Closing a mixer's gearbox, this part keeps grease in and holds three shafts; heights run from the housing's platform, other distances from the vertical main axis. It is located by two 4 mm dowels 60.5 mm to left and right and four M4 threads at that radius on the diagonals, in a recess of 69.5 mm radius with a 22 mm lobe round the pinion's axis, 63 mm behind. It seats a 24 × 6 bearing on the main axis at 59 to 65 mm, two 28 × 8 bearings on the pinion's axis at 17 to 25 and 38 to 46 mm, and a 33 mm spigot lying 29 mm high, 31 to 77 mm ahead, with an M5 thread in its top 49 mm ahead. Inside turn a wheel 103.5 mm across, up to 11 mm high, its pinion, 28.5 mm across and up to 12 mm high, and on the spigot's axis a gear 42.6 mm across, 14 to 29 mm ahead; outside, a pulley with its belt sweeps 46.3 mm round the pinion's axis at 51 to 63 mm, pulling 250 N; its 22 mm hub reaches down to the upper bearing. The spigot's shaft delivers 15 Nm; 4,000 a year.

Three shafts in fixed relation, inside a closed shell, make this a casting: A380, die-cast with 1.2° of draft on most walls, with the seats then bored.

The roof stands 50 mm high, 1 mm under the pulley's rim, and is 3 mm thick. The horizontal gear reaches 29 + 21.3 = 50.3 mm, higher than the roof's inside, so a local dome gives it room.

The belt passes 16.7 mm from the main axis. That limits the boss of the top bearing to about 30 mm across, a 3 mm wall round its seat.

Both pinion bearings share one 27.98 mm bore with a shoulder above and a circlip groove below. They go in from inside, and one cut aligns them. The spigot's bore is cut 36 mm deep, through a rib under the roof that takes the spigot's screw.

One dowel has a round hole and the other a slot along the line between them, so their spacing needs no close tolerance.

CAD program (CadQuery, mm):

```python
"""Gear cover. The origin is on the main axis, 314 mm below the housing's platform; the front faces -y."""

from math import radians, tan
import cadquery as cq

WALL = 3
MODULE = 1.5
PINION_T = 17
WHEEL_T = 67
PINION_Y = MODULE * (PINION_T + WHEEL_T) / 2
SEAT_D = 27.98  # 28 N7, for the two 6001 bearings
GEAR_SCREW_R = 60.5
PLATFORM_Z = 314
ROOF_Z = 364
TOWER_Z, TOWER_D, TOP_SEAT_D, SNOUT_DEPTH, GEAR_FLANGE_R = 327, 24, 24, 36, GEAR_SCREW_R + 5.5
PINION_BEARINGS = (331, 352)
TOP_BEARING = 373
HUB_Z = 343
SPIGOT_D = 33
SNOUT_Y = -77
HUB_FIX_Y = -49
TOP_SEAT_Z = TOP_BEARING + 6.3


def tand(angle):
    return tan(radians(angle))


def turned(points, y=0):
    """A solid of revolution about the vertical axis through (0, y), from (radius, z) points."""
    return cq.Workplane("XZ", origin=(0, y, 0)).polyline(points).close().revolve(360, (0, 0, 0), (0, 1, 0))


def boss(root, tip, d, draft=1.5):
    """A drafted boss or core pin, d across at its tip."""
    way = cq.Vector(*tip) - cq.Vector(*root)
    cone = cq.Solid.makeCone(d / 2 + way.Length * tand(draft), d / 2, way.Length, cq.Vector(*root), way)
    return cq.Workplane(obj=cone)


def rib(x, y, z0, z1, dx, dy, draft=1.5):
    """A drafted block that rises or hangs from z0, dx by dy at z1."""
    more = 2 * abs(z1 - z0) * tand(draft)
    return (
        cq.Workplane("XY", origin=(x, y, z0))
        .rect(dx + more, dy + more)
        .workplane(offset=z1 - z0)
        .rect(dx, dy)
        .loft(ruled=True)
    )


DOWELS, DOWEL_SLOT = [(x, 0) for x in (-GEAR_SCREW_R, GEAR_SCREW_R)], (5, 4)  # the gear cover has a hole for the first, and a slot for the second
PULLEY_Z = PINION_BEARINGS[1] + 8
CLIP_GROOVE, CLIP_W = 29.4, 1.3


def gear_cover_casting():
    low, inner = PLATFORM_Z - 0.5, ROOF_Z - WALL
    flange = boss((0, 0, low), (0, 0, PLATFORM_Z + 4), 2 * GEAR_FLANGE_R).cut(
        cq.Workplane("XY", origin=(-23, -75, low - 1)).box(46, 30, 10, centered=False)
    )
    return (
        boss((0, 0, low), (0, 0, ROOF_Z), 110, 1.2)
        .union(boss((0, PINION_Y, low), (0, PINION_Y, ROOF_Z), 36, 1.2))
        .union(flange)
        .union(boss((0, 0, inner), (0, 0, TOP_SEAT_Z + WALL + 1), 30, 1.2))
        .union(boss((0, -45, HUB_Z), (0, SNOUT_Y - 0.5, HUB_Z), 39.5, 1.2))
        .cut(boss((0, 0, low), (0, 0, inner), 104.2, 1.2))
        .cut(boss((0, PINION_Y, low), (0, PINION_Y, TOWER_Z + 0.5), 31, 2))
        .union(boss((0, -10, inner), (0, -10, ROOF_Z + 4.5), 42, 2))  # a dome over the driven mitre gear
        .cut(boss((0, -10, inner - 1), (0, -10, ROOF_Z + 1.5), 36, 3))
        .union(boss((0, PINION_Y, inner), (0, PINION_Y, TOWER_Z + 0.5), 34.4, 1.2))
        .union(rib(0, HUB_FIX_Y + 0.5, inner + 1, HUB_Z + SPIGOT_D / 2 - 0.7, 12, 11))
    )


# Faced at the platform and at the end of the snout
cover = gear_cover_casting().intersect(
    cq.Workplane("XY", origin=(-100, SNOUT_Y, PLATFORM_Z)).box(200, 200, 100, centered=False)
)

# Pinion bearing seat, with its clip groove
clip, r, deep = PINION_BEARINGS[0], SEAT_D / 2, CLIP_GROOVE / 2
cover = cover.cut(
    turned(
        [
            (0, TOWER_Z),
            (r, TOWER_Z),
            (r, clip - CLIP_W),
            (deep, clip - CLIP_W),
            (deep, clip),
            (r, clip),
            (r, PULLEY_Z),
            (TOWER_D / 2, PULLEY_Z),
            (TOWER_D / 2, ROOF_Z + 2),
            (0, ROOF_Z + 2),
        ],
        PINION_Y,
    )
)

# Top bearing seat
seat, r = TOP_SEAT_Z, TOP_SEAT_D / 2
cover = cover.cut(
    turned([(0, ROOF_Z - 4), (r, ROOF_Z - 4), (r, seat), (r - 2, seat), (r - 2, seat + 1), (0, seat + 1)])
)

# Snout bore and the hub's fixing hole
cover = cover.cut(
    cq.Workplane("XZ", origin=(0, SNOUT_Y, HUB_Z)).circle(SPIGOT_D / 2).extrude(-SNOUT_DEPTH)
).cut(
    cq.Workplane("XY", origin=(0, HUB_FIX_Y, ROOF_Z)).circle(5.5 / 2).extrude(-7)
)

# Screw holes, dowel hole and dowel slot in the flange
platform = cq.Workplane("XY", origin=(0, 0, PLATFORM_Z))
cover = (
    cover.cut(platform.polarArray(GEAR_SCREW_R, 45, 360, 4).circle(4.5 / 2).extrude(5))
    .cut(platform.pushPoints(DOWELS[:1]).circle(4 / 2).extrude(5))
    .cut(platform.pushPoints(DOWELS[1:]).slot2D(*DOWEL_SLOT).extrude(5))
)

result = cover
```
